The rotor of our toy drone is driven by a small motor through one gear pair. The pinion comes with the motor; you design the wheel.

Pinion: brass, 9 teeth, module 0.3, 20°, profile shift +0.35, 9.6 mm from the rotor axis. Taking the lower bush's underside as zero, it spans -3.7 to -0.3 mm. The rotor shaft offers a knurled seat of 1.8 mm diameter from -4.3 to -0.2; above that, a shoulder widens it to a journal of 1.96 mm. The bush is 4 mm outside with a 2 mm bore, and your part pushes up against it with 0.52 N in flight; in the positions given here, leave 0.2 mm of play. The pod's floor is at -5.7.

It carries 5.4 mN m at up to 5,800 rpm, unlubricated apart from the bush's own oil. Low mass matters, and so does quiet running. 800,000 a year.

The centre distance fixes the tooth count: 2 x 9.6 / 0.3 - 9 = 55. The pinion's positive shift reduces its undercut, so the wheel takes -0.35 and the distance stays put. Its teeth are thinned by 0.05 mm for backlash.

Acetal runs dry on brass and on the bronze bush, and moulding makes the teeth without cutting. At a pitch radius of 8.25 mm the tooth force is 5.4 / 8.25 = 0.65 N, so a 2.5 mm face is plenty, and it lies wholly within the pinion's width.

Rim and web are both about 0.9 mm thick. Even walls shrink evenly, which keeps the wheel round, and six holes lighten the web. The hub is longer than the rim, 4.1 mm, to use the whole knurled seat with a 1.75 mm bore. Its upper end, 4.2 mm across, is the thrust face against the bush. A small cone at the mouth there makes room for the shaft's shoulder.

The part in FreeCAD (millimetres):

```python
"""Spur gear. z = 0 is the underside of its toothed rim, 3.5 mm below the lower bush's underside, and +z is up.

GEAR_Z, BUSH_Z, SHAFT_Z and SHOULDER_Z are heights from the drone's flat belly.
"""

import math
import FreeCAD as App
import Part
from FreeCAD import Vector

DRAFT = 1
MODULE = 0.3
GEAR_TEETH = 55
SHIFT = 0.35
GEAR_BACKLASH = 0.05
GEAR_Z, GEAR_WIDE, GEAR_WEB, GEAR_RIM, GEAR_HUB = 6, 2.5, 0.9, 13.7, 4.2
GEAR_HOLES, GEAR_HOLE_D, GEAR_HOLE_R = 6, 2.8, 4.5
BUSH_Z = (9.5, 29.5)
END_PLAY = 0.2  # at each bush
SHAFT_Z = 5.2
JOURNAL_D = 1.96
GEAR_SEAT_D = 1.8
KNURL_BITE = 0.05
SHOULDER_Z = BUSH_Z[0] - END_PLAY


def tan(degrees):
    return math.tan(math.radians(degrees))


def polar(radius, degrees):
    return Vector(radius * math.cos(math.radians(degrees)), radius * math.sin(math.radians(degrees)), 0)


def peg(d, free, root, draft=DRAFT):
    """A drafted round boss or core pin on the z axis, d across at its free end."""
    wide = d + 2 * abs(root - free) * tan(draft)
    return Part.makeCone(wide / 2, d / 2, abs(root - free), Vector(0, 0, root), Vector(0, 0, free - root))


def arc(radius, start, end):
    return Part.Arc(polar(radius, start), polar(radius, (start + end) / 2), polar(radius, end)).toShape()


def toothed(teeth, shift, backlash):
    """The outline of an involute spur gear of 20 degrees, with a tooth on +x."""
    pitch = MODULE * teeth / 2
    base, tip, root = pitch * math.cos(math.radians(20)), pitch + MODULE * (1 + shift), pitch - MODULE * (1.25 - shift)
    involute = lambda r: math.sqrt((r / base) ** 2 - 1) - math.acos(base / r)
    thick = MODULE * (math.pi / 2 + 2 * shift * tan(20)) - backlash
    start = max(base, root)
    flank = [(r, math.degrees(thick / 2 / pitch + involute(pitch) - involute(r))) for r in (start + (tip - start) * (k / 4) ** 1.5 for k in range(5))]
    foot = flank[0][1]
    sides = []
    for way in (-1, 1):
        curve = Part.BSplineCurve()
        curve.interpolate([polar(r, way * a) for r, a in flank])
        side = [curve.toShape()]
        if root < base:
            side = [Part.LineSegment(polar(root, way * foot), polar(base, way * foot)).toShape()] + side
        sides.append(side)
    tooth = sides[0] + [arc(tip, -flank[-1][1], flank[-1][1])] + sides[1][::-1] + [arc(root, foot, 360 / teeth - foot)]
    return Part.Face(Part.Wire([edge.rotated(Vector(0, 0, 0), Vector(0, 0, 1), 360 * k / teeth) for k in range(teeth) for edge in tooth]))


recess = (GEAR_WIDE - GEAR_WEB) / 2
gear = toothed(GEAR_TEETH, -SHIFT, GEAR_BACKLASH).extrude(Vector(0, 0, GEAR_WIDE))
gear = gear.cut(peg(GEAR_RIM, recess, 0, 5))
gear = gear.cut(peg(GEAR_RIM, GEAR_WIDE - recess, GEAR_WIDE, 5))
gear = gear.fuse(peg(GEAR_HUB, SHAFT_Z - GEAR_Z, recess))
gear = gear.fuse(peg(GEAR_HUB, SHOULDER_Z - GEAR_Z, recess)).removeSplitter()
for k in range(GEAR_HOLES):
    gear = gear.cut(Part.makeCylinder(GEAR_HOLE_D / 2, GEAR_WIDE, polar(GEAR_HOLE_R, 360 * k / GEAR_HOLES)))
gear = gear.cut(Part.makeCylinder((GEAR_SEAT_D - KNURL_BITE) / 2, SHOULDER_Z - SHAFT_Z, Vector(0, 0, SHAFT_Z - GEAR_Z)))
sink = JOURNAL_D / 2 + 0.05
gear = gear.cut(Part.makeCone(sink, 0, sink / tan(60 / 2), Vector(0, 0, SHOULDER_Z - GEAR_Z), Vector(0, 0, -1)))

result = gear
Part.show(result)
```
